One middle leg of a running robot hangs by a film hinge from a rail, and this piece is one of the two equal stiff faces bonded to either side of that 0.1 mm film. Taking the hinge line as z = 0 and x = 0 midway between the supports, the hinge is 8 mm wide at x = 3.4 and needs 0.7 mm of bare film above its line, the supports are 1 mm thick cross members at x = ±30 whose seats lie at z = 1.7, and bonding pins of 0.8 mm stand at x = ±25, z = 2.95. The leg pushes or pulls with 1.15 N, nothing may rise above z = 7, and 80 faces are needed a year.

The rail is a beam on two supports, loaded near its middle. The bending moment is 1.15 x 33.4 x 26.6 / 60 = 17 N·mm.

Card bonds well to the film and is light. Each face is laser-cut from 0.5 mm card, 4.5 mm deep. Two faces give 1.0 x 4.5² / 6 = 3.4 mm³, so the stress is 5 MPa.

The lower edge starts at z = 0.7, which leaves the hinge free to bend. Notches 1.2 mm wide and 1 mm high drop over the cross members and fix the rail lengthwise. The piece is 63.2 mm long, which leaves 1 mm of card beyond each notch.

The outline is symmetrical end for end, so one shape serves both faces and both sides of the robot.

The part in FreeCAD (millimetres):

```python
"""Middle rail."""

import FreeCAD as App
import Part
from FreeCAD import Vector

PLY = 0.5  # black card, one ply on each side of the film
REGISTER = 0.8  # two holes in every ply, and the same in its film, for those pins
CARD = 1.0  # members that carry no hinge
SLOT = 1.2  # takes a card or a laminate, with glue
GAP = 0.7  # from a hinge's axis to the card; every hinge lies flat at mid-stroke
MID_X = 3.4
HIP_WIDTH = 8
RAIL_DEPTH = 4.5
RAIL_NOTCH = 1
RAIL_REGISTER = 50
CROSS_X = 30


def patch(x0, x1, y0, y1):
    """A rectangular face between these limits, to add to an outline or cut from it."""
    return Part.makePlane(x1 - x0, y1 - y0, Vector(x0, y0, 0))


def rail_outline(hung):
    """Rests in both cross beams, and reaches over the hips that hang on it; their hinges lie on y = 0."""
    half = max(CROSS_X + SLOT / 2 + CARD, max(hung) + HIP_WIDTH / 2)
    rail = patch(-half, half, GAP, GAP + RAIL_DEPTH)
    cuts = []
    for side in (-1, 1):
        x = side * CROSS_X
        cuts.append(patch(x - SLOT / 2, x + SLOT / 2, GAP, GAP + RAIL_NOTCH))
        centre = Vector(side * RAIL_REGISTER / 2, GAP + RAIL_DEPTH / 2, 0)
        cuts.append(Part.Face(Part.Wire(Part.makeCircle(REGISTER / 2, centre))))
    return rail.cut(cuts)


outline = rail_outline((MID_X,))

card = outline.extrude(Vector(0, 0, PLY))

result = card
Part.show(result)
```
